The wheels of a small combat robot each need an outer disc that holds a loose ring against the tyre. The ring is 33 mm outside and 26.2 mm inside, and its outer face is the datum; the axle's end, 4.85 mm in diameter with an M3 thread, stands 1 mm beyond it, and the hub's end, 26 mm across, lies 0.15 mm behind it. The disc must tighten against the axle's end, keep the screw's head (5.7 mm across, 1.65 mm high) out of harm's way, and stand no more than 10 mm beyond the ring. It is the robot's widest point and scrapes along arena walls, yet may weigh only 8 g. Twenty are needed a year.

Aluminium 6061-T6 bar, turned, stands scraping and is light. The disc is 29 mm across and 6.5 mm thick, so it overlaps the ring by 1.4 mm all round.

A 5 mm bore, 1 mm deep, centres it on the axle's end and bottoms there. The screw therefore tightens metal to metal, and the back face stays level with the ring. The head lies in a 6 mm hole, 4 mm deep, well below the outer face, on a floor 1.5 mm thick.

Solid, the disc would weigh about 11 g. I mill a recess into its back, from 10 to 24 mm across and 4 mm deep. That takes off 4 g and leaves about 7 g. What remains is a boss round the screw, a rim that presses the ring, and a 2.5 mm face between them. The outer edge has a 1 mm radius.

The model, in FreeCAD:

```python
"""Wheel disc."""

import FreeCAD as App
import Part
from FreeCAD import Vector

DISC_D = 29
DISC_T = 6.5
DISC_R = 1
DISC_HOLE, DISC_HOLE_DEPTH = 6, 4
DISC_BOSS_D, DISC_RECESS_D, DISC_RECESS_DEPTH = 10, 24, 4  # the disc is hollowed from behind, to keep the robot within its weight class
PILOT_D = 5
PILOT_L = 1
EDGE = 0.3
M3_CLEAR = 3.4


def turned(profile):
    """A solid from (radius, z) corners in the xz plane, revolved about z."""
    points = [Vector(x, 0, z) for x, z in profile]
    face = Part.Face(Part.makePolygon(points + points[:1]))
    return face.revolve(Vector(0, 0, 0), Vector(0, 0, 1), 360)


r, floor = DISC_D / 2, DISC_T - DISC_HOLE_DEPTH
disc = turned([(PILOT_D / 2 + EDGE, 0), (r - EDGE, 0), (r, EDGE), (r, DISC_T), (DISC_HOLE / 2 + EDGE, DISC_T),
               (DISC_HOLE / 2, DISC_T - EDGE), (DISC_HOLE / 2, floor), (M3_CLEAR / 2, floor), (M3_CLEAR / 2, PILOT_L), (PILOT_D / 2, PILOT_L), (PILOT_D / 2, EDGE)])
rim = [e for e in disc.Edges if isinstance(e.Curve, Part.Circle)
       and abs(e.Curve.Radius - r) < 1e-4 and abs(e.Curve.Center.z - DISC_T) < 1e-4]
disc = disc.makeFillet(DISC_R, rim)
recess = Part.makeCylinder(DISC_RECESS_D / 2, DISC_RECESS_DEPTH).cut(
    Part.makeCylinder(DISC_BOSS_D / 2, DISC_RECESS_DEPTH))
disc = disc.cut(recess)

result = disc
Part.show(result)
```
